The arm stands on this piece; 3,000 a year. Datum: underside z 0, arm axis, angles from the cable's exit.

Below: four M8 threads on Ø132 at 45°, 135°, 225° and 315°, and two 8 mm dowels (m6) on the same circle at 90° and 270°, standing 6 mm proud. Their spacing varies slightly from bench to bench, yet the arm must always drop on.

Above, the first joint's flange: joint face at z 20.85; pilot Ø91.9 reaching 8 mm below it; seat 2 mm below it, out to Ø113.4; ten M4 screws on Ø102. An alignment screw with a 4 mm shoulder and 6 mm head enters radially at 72°, 5 mm below the joint face; the M4 screws start 18° from it.

A 6.5 mm cable leaves sideways through an M12 × 1.5 gland, 14 mm across flats. Its earth core needs an M4 screw that is reached before mounting. Twist and tilting moment each reach 277 N m. Stay within Ø176.

Tilting is the main load. At worst it pulls on one bolt, with the opposite one as pivot: 277 / 0.132 = 2.1 kN, which is light work for M8. Aluminium 6061 suffices, turned from thick tube because the middle is open at Ø92 anyway.

The foot is Ø149 and 9 mm thick at its edge, with bolt seats milled at z 8. From there a cone rises to the joint and leaves room for the M4 threads and the gland.

Two tight dowel holes would jam when the spacing varies. One hole is reamed and centres the arm; the other is a slot, 8.03 × 10 mm, pointing at the first, and only sets the angle. An m6 dowel measures 8.006 to 8.015 mm: in a hole of 8.00 mm it would grip by up to 0.015 mm, and the arm would not drop on. So the hole is reamed to 8.03 mm, with 8.02 to 8.035 mm allowed, which leaves the dowel 0.005 to 0.029 mm of play.

At the cable a flat is milled 62 mm from the axis. It gives the gland 16 mm of wall and is 36 mm wide, so a 14 mm spanner can turn. A notch at 72° clears the alignment screw's head. The earth screw sits in a pocket in the underside, so nothing stands proud of the mounting face.

The part in CadQuery (millimetres):

```python
"""Base plate."""

import math
import cadquery as cq

SHOULDER_HEIGHT = 89.2
EDGE = 0.3  # lead-in on turned corners
BLEND_SINK = 0.15  # the rim's radius is this much under the joint's
RIM_LIP = 1.2
LOCK_SEAT_D, LOCK_SINK = 6.5, 0.7  # the alignment screw's spot face
LOCK_SLOT_W, LOCK_SLOT_L = 4.05, 4.5  # its slot in the tapped half: close round the joint, 0.25 free either way along the axis
TAP_DRILL = {2: 1.6, 3: 2.5, 4: 3.3, 5: 4.2, 6: 5}
PITCH_OF = {2: 0.4, 3: 0.5, 4: 0.7, 5: 0.8, 6: 1}


class Large:
    """Sizes shared by the joints of base, shoulder and elbow."""
    r = 58
    out = 68.35  # coupling face from the origin
    screw, screws, screw_r, engaged = 4, 10, 51, 9.5  # coupling
    sink, pilot_r = 2, 46  # the flange's seat under the coupling face
    lock_back = 5  # the alignment screw bears about 320 N m, on top of the 210 that the ten screws hold by friction


BASE_D, BASE_RIM, BASE_BOLT_CIRCLE, BASE_HOLE, BASE_DOWEL, BASE_POCKET = 149, 9, 132, 8.5, 8, 15
BASE_H = SHOULDER_HEIGHT - Large.out
BASE_SLOT_W, BASE_SLOT_L = 8.03, 10  # one dowel centres the base in a reamed hole; the other only clocks it, in a slot that points at the first
BASE_REAMED = 8.03  # that hole, 8.02 to 8.035: it drops over an m6 dowel of up to 8.015
GLAND_X = 62
GLAND_Z = 9
GLAND_FLAT = 36
BASE_LOCK_ANGLE, BASE_NOTCH = 72, 14
EARTH_ANGLE, EARTH_R, EARTH_POCKET, EARTH_Z, EARTH_THREAD = -72, 52, 12, 6.5, 8


def polar(r, degrees):
    """The point at radius r and that angle."""
    return r * math.cos(math.radians(degrees)), r * math.sin(math.radians(degrees))


def turned(points):
    """The solid of a profile (r, z) revolved about z."""
    return cq.Workplane("XZ").polyline(points).close().revolve(360, (0, 0), (0, 1))


def drilled(d, depth, drill, drill_depth):
    """A blind hole from z = 0 down, with the narrower drill's point under it."""
    return turned([(0, 0), (d / 2, 0), (d / 2, -depth), (drill / 2, -depth),
                   (drill / 2, -drill_depth), (0, -drill_depth - 0.3 * drill)])


def tapped(size, depth):
    """What a blind tapped hole takes away, from z = 0 down."""
    return drilled(size, depth, TAP_DRILL[size], depth + 2 * PITCH_OF[size])


def reamed(d, depth):
    """What a blind dowel hole takes away, from z = 0 down."""
    return drilled(d, depth, d - 0.2, depth + 0.6)


def radial(r, angle, z):
    """A plane on a round wall, with its normal pointing outward and its x up."""
    return cq.Plane(origin=(*polar(r, angle), z), xDir=(0, 0, 1), normal=(*polar(1, angle), 0))


def base_profile():
    j = Large
    r, lip, seat = j.r - BLEND_SINK, j.r - RIM_LIP, BASE_H - j.sink
    return [
        (j.pilot_r, EDGE), (j.pilot_r + EDGE, 0),
        (BASE_D / 2 - EDGE, 0), (BASE_D / 2, EDGE),
        (BASE_D / 2, BASE_RIM), (r + 2, BASE_H - 1.5), (r, BASE_H - 1.5),
        (r, BASE_H - EDGE), (r - EDGE, BASE_H),
        (lip + EDGE, BASE_H), (lip, BASE_H - EDGE),
        (lip, seat),
        (j.pilot_r + EDGE, seat), (j.pilot_r, seat - EDGE),
    ]


BASE_DOWELS = (90, 270)
BASE_SEAT = BASE_RIM - 1
LOCK_Z = BASE_H - Large.lock_back

base = turned(base_profile())

# seats of the four M8 bolts
base = base.cut(
    cq.Workplane("XY", origin=(0, 0, BASE_SEAT))
    .polarArray(BASE_BOLT_CIRCLE / 2 + 10, 45, 360, 4)
    .slot2D(20 + BASE_POCKET, BASE_POCKET)
    .extrude(BASE_H)
)
base = base.cut(
    cq.Workplane("XY")
    .polarArray(BASE_BOLT_CIRCLE / 2, 45, 360, 4)
    .circle(BASE_HOLE / 2)
    .extrude(BASE_H)
)

# dowel hole and slot
base = base.cut(
    reamed(BASE_REAMED, BASE_DOWEL)
    .rotate((0, 0, 0), (1, 0, 0), 180)
    .translate((*polar(BASE_BOLT_CIRCLE / 2, BASE_DOWELS[0]), 0))
)
base = base.cut(
    cq.Workplane("XY")
    .center(*polar(BASE_BOLT_CIRCLE / 2, BASE_DOWELS[1]))
    .slot2D(BASE_SLOT_L, BASE_SLOT_W, BASE_DOWELS[1])
    .extrude(BASE_DOWEL)
)

# threads of the coupling
thread = tapped(Large.screw, Large.engaged).val()
base = base.cut(
    cq.Workplane("XY", origin=(0, 0, BASE_H - Large.sink))
    .polarArray(Large.screw_r, 180 / Large.screws, 360, Large.screws)
    .eachpoint(lambda loc: thread.moved(loc), True)
)

# spot face and slot of the alignment screw
lock_seat = radial(Large.r - LOCK_SINK, BASE_LOCK_ANGLE, LOCK_Z)
lock_wall = Large.r - LOCK_SINK - Large.pilot_r
base = base.cut(cq.Workplane(lock_seat).circle(LOCK_SEAT_D / 2).extrude(20))
base = base.cut(cq.Workplane(lock_seat).slot2D(LOCK_SLOT_L, LOCK_SLOT_W).extrude(-lock_wall - 1))

# notch for the alignment screw's head
base = base.cut(
    cq.Workplane(radial(Large.r, BASE_LOCK_ANGLE, LOCK_Z))
    .center(5, 0)
    .slot2D(10 + BASE_NOTCH, BASE_NOTCH)
    .extrude(20)
)

# pocket and thread of the earth screw
base = base.cut(
    cq.Workplane("XY")
    .center(*polar(EARTH_R - 5, EARTH_ANGLE))
    .slot2D(10 + EARTH_POCKET, EARTH_POCKET, EARTH_ANGLE)
    .extrude(EARTH_Z)
)
base = base.cut(
    tapped(4, EARTH_THREAD)
    .rotate((0, 0, 0), (1, 0, 0), 180)
    .translate((*polar(EARTH_R, EARTH_ANGLE), EARTH_Z))
)

# M12 x 1.5 for the cable gland
gland = radial(GLAND_X, 0, GLAND_Z)
base = base.cut(cq.Workplane(gland).rect(60, GLAND_FLAT).extrude(20))
base = base.cut(cq.Workplane(gland).circle(6).extrude(-20))

result = base
```
